- One of a pair that ties a wing-mounted motor to the wing's main tube. The pair stands 43 apart, astride the motor axis.
- Datum: axis of the main tube, 14 in diameter. The tube is laid in from below after this part is in the wing.
- A firewall, 3 thick, has its rear face 145 ahead of the datum. Its slot for this part is 3.2 wide and 12.2 high, centred 2 below the datum.
- Room: the wing's underside is 12 below the datum. In the nacelle, the passage ends 6.1 above it. At the tube, the wing's upper skin is 18 above it.
- Loads on each plate: 14 N of thrust forward; 17 N up or down at the firewall from motor torque; 5 N of motor weight at 3.8 g, 36 ahead of the firewall.
- Vibration. 8,000 a year.

All the loads lie in the plane of the plate, so a flat profile is enough. 3 mm plywood is light, glues well to foam and carbon, and laser-cuts to the finished shape.

The nose is 18 high, which the nacelle allows. Its worst section is at its rear end, 85 behind the firewall: 17.4 N × 85 + 4.6 N × 121 = 2,040 N mm on 162 mm³, or 13 MPa. From there the plate rises to 25 high at the tube, and the wing it is glued into takes over the bending.

It hooks over the tube with a 14.1 slot open at the bottom, so the tube can follow from below. About 6 of wood stays above the tube and 7 behind it. The rear leg takes the thrust against the tube.

A tab 12 high enters the firewall by 2.8, just short of its front face, so nothing stands proud under the motor mount.

The part in build123d (millimetres):

```python
"""Tie plate. The origin is the wing's leading edge, with the firewall toward -x and up toward +y; the main tube's axis, the brief's datum, is at (70, 4)."""

from build123d import *

BOND = 0.1  # play of a glued seat
PLY = 3
FLAT = 8
SPAR_Z = 4
TUBE_D = 14
SPARS = {"main": (70, 500, 500), "rear": (150, 680, 420)}  # x, buried tube, joiner
MOTOR_Z = 2
FIREWALL_X = -75
TIE_TOP = 10
TIE_TAB = 12


def tie_outline():
    """From the firewall to a hook over the main tube."""
    spar = SPARS["main"][0]
    with BuildSketch() as outline:
        Polygon((FIREWALL_X, -FLAT), (spar + 14, -FLAT), (spar + 14, 11), (spar + 8, 17), (spar - 15, 17), (10, TIE_TOP), (FIREWALL_X, TIE_TOP), align=None)
    return outline.sketch


with BuildPart() as plate:
    with BuildSketch():
        add(tie_outline())
        with Locations((FIREWALL_X, MOTOR_Z)):
            Rectangle(2 * PLY - 0.4, TIE_TAB)
        with Locations((SPARS["main"][0], SPAR_Z - 8)):
            SlotCenterToCenter(16, TUBE_D + BOND, rotation=90, mode=Mode.SUBTRACT)
    extrude(amount=PLY / 2, both=True)

result = plate.part
```
